The robot's base ends at the rear in a wiring opening. I need the box that closes it, 1,500 a year. Heights are from the floor, widths from the middle plane, in mm.

The box is welded to a flat steel frame 240 wide, from 4 to 181 high, whose opening is 184 wide and runs from 22 to 163. Its rear carries two upright connectors, 34 either side of the middle, centred 94 high. Their cut-outs are 35 x 112 and 35 x 85, with M4 screws on 130 x 32 and 103 x 32.

Splices and cable bends need 120 of depth. The fitter joins the cables with the box already in place, and the access lid will carry a battery pack with a foot 40 x 116. Foundry dust and splash must stay out.

The frame closes the front and the connectors fill the rear, so access has to come through another wall. I put a 100 x 146 hatch in the top: a hand fits through it, and its lid has room for the battery pack's foot. At least 19 mm of flat metal remains round it for a gasket.

One blank of 2 mm DC01 is laser-cut and bent into a rear and four walls. The walls widen just above their bends until they meet edge to edge, so each corner takes an outside weld and can be made tight. Outside, the box is 196 wide, 156 high and 146 deep. Its edges land on the frame just outside the opening, where they can be welded all round.

A 2 mm wall holds under three turns of M4 thread. The eight lid screws therefore get 5.4 mm holes for self-clinching nuts. The connectors' screws pass through 4.5 mm holes.

CAD program (CadQuery, mm):

```python
"""Connector box. x runs across from the middle plane, y up from the floor, and z from the rear's outer face toward the frame."""

import cadquery as cq

CLEARANCE = {4: 4.5}
CLINCH_HOLE = 5.4
COVER_THICK = 2
GASKET_GAP = 2
BOX_FRAME_THICK = 6

BOX_DEEP, BOX_HALF, BOX_LOW, BOX_TOP = 154, 94, 20, 168
BOX_HIGH = BOX_TOP - BOX_LOW
BOX_MIDDLE = (BOX_LOW + BOX_TOP) / 2
BASE_SOCKETS = (-34, 34)
SOCKET_PITCHES = (130, 103)  # of the screws of a size 24 B housing for power, and a 16 B for signals
HATCH_MIDDLE, HATCH_X, HATCH_Y, HATCH_RIM = 73, 50, 73, 18
HATCH_SCREWS = [(j * (HATCH_Y + HATCH_RIM / 2), i * (HATCH_X + HATCH_RIM / 2)) for i in (-1, 0, 1) for j in (-1, 0, 1) if i or j]

BEND = 2 * COVER_THICK  # outside radius
WALL_END = BOX_DEEP - GASKET_GAP - BOX_FRAME_THICK
WALL_START = BEND + 0.5
WIDER = 2 * (COVER_THICK + 0.35)


def channel(plane, across, wide):
    """The rear with two opposite walls bent up from it, across apart between their bends."""
    flat, half = across / 2, across / 2 + BEND
    inside = half - COVER_THICK
    return (
        cq.Workplane(plane, origin=(0, BOX_MIDDLE, 0))
        .moveTo(-half, WALL_END)
        .lineTo(-half, BEND)
        .tangentArcPoint((BEND, -BEND))
        .lineTo(flat, 0)
        .tangentArcPoint((BEND, BEND))
        .lineTo(half, WALL_END)
        .lineTo(inside, WALL_END)
        .lineTo(inside, BEND)
        .tangentArcPoint((-COVER_THICK, -COVER_THICK))
        .lineTo(-flat, COVER_THICK)
        .tangentArcPoint((-COVER_THICK, COVER_THICK))
        .lineTo(-inside, WALL_END)
        .close()
        .extrude(wide / 2, both=True)
    )


# welded to its frame all round and along its four corners, whose beads are left out
rear = cq.Workplane("XY", origin=(0, BOX_MIDDLE, 0)).rect(2 * BOX_HALF, BOX_HIGH).extrude(COVER_THICK)
side_channel = channel("XZ", 2 * BOX_HALF, BOX_HIGH - 1)
top_channel = channel("YZ", BOX_HIGH, 2 * BOX_HALF - 1)

# the walls widen above their bends until they meet edge to edge, for an outside corner weld
above_bends = cq.Workplane("XY", origin=(0, BOX_MIDDLE, WALL_START))
side_walls = (
    above_bends.rarray(2 * BOX_HALF + 3 * COVER_THICK, 1, 2, 1)
    .rect(COVER_THICK, BOX_HIGH - 1 + WIDER)
    .extrude(WALL_END - WALL_START)
)
top_walls = (
    above_bends.rarray(1, BOX_HIGH + 3 * COVER_THICK, 1, 2)
    .rect(2 * BOX_HALF - 1 + WIDER, COVER_THICK)
    .extrude(WALL_END - WALL_START)
)

box = rear.union(side_channel).union(top_channel).union(side_walls).union(top_walls)

# sockets in the rear
for x, pitch in zip(BASE_SOCKETS, SOCKET_PITCHES):
    socket = cq.Workplane("XY", origin=(x, BOX_MIDDLE, 0))
    window = socket.rect(35, pitch - 18).extrude(COVER_THICK).edges("|Z").fillet(2)
    screws = socket.rarray(32, pitch, 2, 2).circle(CLEARANCE[4] / 2).extrude(COVER_THICK)
    box = box.cut(window).cut(screws)

# hatch in the top wall
hatch = cq.Workplane("XZ", origin=(0, BOX_TOP + BEND, HATCH_MIDDLE))
hatch_window = hatch.rect(2 * HATCH_Y, 2 * HATCH_X).extrude(COVER_THICK).edges("|Y").fillet(10)
hatch_holes = hatch.pushPoints(HATCH_SCREWS).circle(CLINCH_HOLE / 2).extrude(COVER_THICK)

result = box.cut(hatch_window).cut(hatch_holes)
```
